Most units of a bag gripper bolt to this plate, 60 of which are needed a year. From its centre, four M8 posts stand at x ±118, y ±33; four bearing blocks with feet 100 mm long in y and M8 screws 80 mm apart hang at x ±135, y ±270, ±230 or ±190, with 270 N on each; two cylinder brackets, 44 x 28 mm with M6 screws 32 mm apart in x, stand at x 79, y −46, −86 or −126, and at the opposite points. The jaws' two cranks, 12 mm thick, swing up past the plate at x 79, y 153 to 307 over the three jaw positions, and at the opposite place. Boxes 100 mm wide are held by M6 screws at x 160 and −162, y ±36, a hose bracket by M5 screws at x 200, y ±14, and the middle must pass a 45 mm square cylinder with its fittings and a 16 mm key on a 100 mm circle.

The plate rides on the robot's wrist, so its weight costs payload. I use 12 mm aluminium 6061-T6 and leave metal only where something bolts on.

That gives an H: a body from x −200 to 220 under the boxes, and four arms 50 mm wide that reach y ±325, just past the bearing feet. Between the arms the edge lies at y ±145, because a cylinder bracket in its outermost place reaches 140. The cranks need the gap beyond it, and clear the edge by 8 mm. Inner corners there have a 20 mm radius.

An arm's weakest section is at its innermost M8 thread, 120 mm from the outermost bearing: 270 N x 0.12 m = 32 N m on 1,008 mm³, or 32 MPa.

A 118 mm window passes the cylinder and the key. The three jaw positions share threads at 40 mm steps, five for each arm. The outline is laser-cut, and the holes are drilled and tapped.

The model, in CadQuery:

```python
"""Deck."""

import math
import cadquery as cq

CLEAR = {4: 4.5, 5: 5.5, 6: 6.6, 8: 9, 10: 11, 12: 13.5, 16: 17.5}


def four(x, y):
    """Places at the corners of a rectangle."""
    return [(x, y), (-x, y), (-x, -y), (x, -y)]


def cos(degrees):
    return math.cos(math.radians(degrees))


POSTS = four(118, 33)
DECK_Z, DECK_T, DECK_X, DECK_Y, DECK_WAIST, DECK_ARM = 1382, 12, (-200, 220), 95, 145, (110, 160, 325)
DECK_WINDOW = 118
JAW_Y = 270
PILLOW_X = 135
PILLOW_H = 28
PILLOW_SPAN = 80
JAW_STEPS = (0, 40, 80)  # for bags of 400 and 320, each jaw and its cylinder move inward so far
JAW_Z = DECK_Z - PILLOW_H
PILLOW_HOLES = [hole for y in sorted({JAW_Y - step + end * PILLOW_SPAN / 2 for step in JAW_STEPS for end in (-1, 1)}) for hole in four(PILLOW_X, y)]
CRANK_X = 79
CRANK_L = 86
STROKE = 80
RAM_L = 276
RAM_PIVOT_H = 32
CRANK_ANGLE = math.degrees(math.asin(STROKE / 2 / CRANK_L))
CRANK_PIN = (JAW_Y - STROKE / 2, JAW_Z + CRANK_L * cos(CRANK_ANGLE))
RAM_TILT = math.degrees(math.asin((CRANK_PIN[1] - DECK_Z - DECK_T - RAM_PIVOT_H) / RAM_L))
RAM_PIVOT = (CRANK_PIN[0] - RAM_L * cos(RAM_TILT), DECK_Z + DECK_T + RAM_PIVOT_H)
PIVOT_SCREWS = [(16, 0), (-16, 0)]
VALVES_X = 160
VALVE_SCREWS = [(0, 36), (0, -36)]
SENSOR_BOX_X = -162


def pivot_screws(step):
    return [(side * (CRANK_X + x), side * (RAM_PIVOT[0] - step + y)) for side in (1, -1) for x, y in PIVOT_SCREWS]


DECK_SCREWS = pivot_screws(0) + [(middle + x, y) for middle in (VALVES_X, SENSOR_BOX_X) for x, y in VALVE_SCREWS]
DECK_HOLES = DECK_SCREWS + [hole for step in JAW_STEPS[1:] for hole in pivot_screws(step)]
HOSE_BRACKET_SCREWS = [(-20, 14), (-20, -14)]
CENTRE = [(0, 0)]


def plate(points, thickness):
    """A polygon, extruded; a third number rounds that corner."""
    body = cq.Workplane("XY").polyline([p[:2] for p in points]).close().extrude(thickness)
    for x, y, radius in (p for p in points if len(p) == 3):
        body = body.edges(cq.selectors.NearestToPointSelector((x, y, thickness / 2))).fillet(radius)
    return body


(x0, x1), (inner, outer, reach) = DECK_X, DECK_ARM
half = [(x1, DECK_Y), (outer, DECK_Y, 10), (outer, reach, 10), (inner, reach, 10), (inner, DECK_WAIST, 20),
        (-inner, DECK_WAIST, 20), (-inner, reach, 10), (-outer, reach, 10), (-outer, DECK_Y, 10), (x0, DECK_Y, 10)]

result = (
    plate(half + [(p[0], -p[1], *p[2:]) for p in half[::-1]], DECK_T)
    .pushPoints(CENTRE).circle(DECK_WINDOW / 2).cutThruAll()
    .pushPoints(POSTS).circle(CLEAR[8] / 2).cutThruAll()
    .pushPoints(PILLOW_HOLES).circle(8 / 2).cutThruAll()
    .pushPoints(DECK_HOLES).circle(CLEAR[6] / 2).cutThruAll()
    .pushPoints([(x1 + x, y) for x, y in HOSE_BRACKET_SCREWS]).circle(5 / 2).cutThruAll()
)
```
